Design the upper half of a swivel clamp, which holds a press-line gripper on its boom. It presses a slit steel ball, 44.4 mm in diameter, down into the lower half, so that ball and boom tube lock by friction.

Take the ball's centre as datum, z up, y across, x along the tube. The lower half is 19 mm long in x and 76 mm wide in y, and ends at z = -0.6. It has M8 threads at y = ±28, 18.5 mm deep from that face. The halves must never touch, even when tight; allow at least 1 mm between them. Each screw takes 10 N m, about 6.25 kN. The tube leaves along x and tilts up to 10 degrees. Setters loosen the clamp often, from above, with gloves and oil about. Stay below z = 35. One per gripper, 800 a year.

Two screws pull this half down with 12.5 kN together, and it must spread that over the ball. I mill it from 7075 flat bar and anodise it black. Under each screw head about 69 mm² carries 6.25 kN, or 90 MPa, which 7075 takes easily through many retightenings.

The block matches the lower half, 19 × 76 mm, and starts at z = 0.6, so the gap is 1.2 mm. The spherical seat has the ball's own diameter. The top is at z = 31.2, which leaves 9 mm over the ball.

The screws are set by the lower half: 9 mm holes at y = ±28 leave 1.3 mm beside the ball at its widest. Counterbores 15.5 mm wide and 12 mm deep sink the heads well below the top. An M8 × 35 screw then has 15 mm of thread engaged.

The model, in CadQuery:

```python
"""Clamp cap, drawn upside down: the ball's centre is the origin, and the cap's top lies at z = -31.2.

BALL_Z and CLAMP_TOP are heights over the gripper's piston axis.
"""

import cadquery as cq

LEAD_IN = 0.4
CLAMP_T, CLAMP_W, CLAMP_TOP, CLAMP_GAP, CLAMP_EDGE = 19, 76, 92.5, 1.2, 0.4
BALL_Z = 61.3
BALL_D = 44.4
CLAMP_SCREW_Y = 28
CLAMP_SINK = (15.5, 12)
CLEAR = {2.5: 2.9, 3: 3.4, 5: 5.5, 8: 9}
BOTH = (1, -1)

CLAMP_CAP_H = CLAMP_TOP - BALL_Z - CLAMP_GAP / 2


def clamp_half(height):
    """Lies below the ball's centre, which is the origin."""
    ball = cq.Workplane("XY").sphere(BALL_D / 2).rotate((0, 0, 0), (0, 1, 0), -90)
    return (
        cq.Workplane("XY", origin=(0, 0, -CLAMP_GAP / 2))
        .rect(CLAMP_T, CLAMP_W)
        .extrude(-height)
        .edges("|Z")
        .fillet(0.6)
        .faces("<Z")
        .edges()
        .chamfer(CLAMP_EDGE)
        .cut(ball)
    )


cap = (
    clamp_half(CLAMP_CAP_H)
    .faces("<Z")
    .workplane(origin=(0, 0, 0))
    .pushPoints([(0, s * CLAMP_SCREW_Y) for s in BOTH])
    .cboreHole(CLEAR[8], *CLAMP_SINK)
    .faces("<Z")
    .edges(cq.selectors.RadiusNthSelector(-1))
    .chamfer(LEAD_IN)
)

result = cap
```
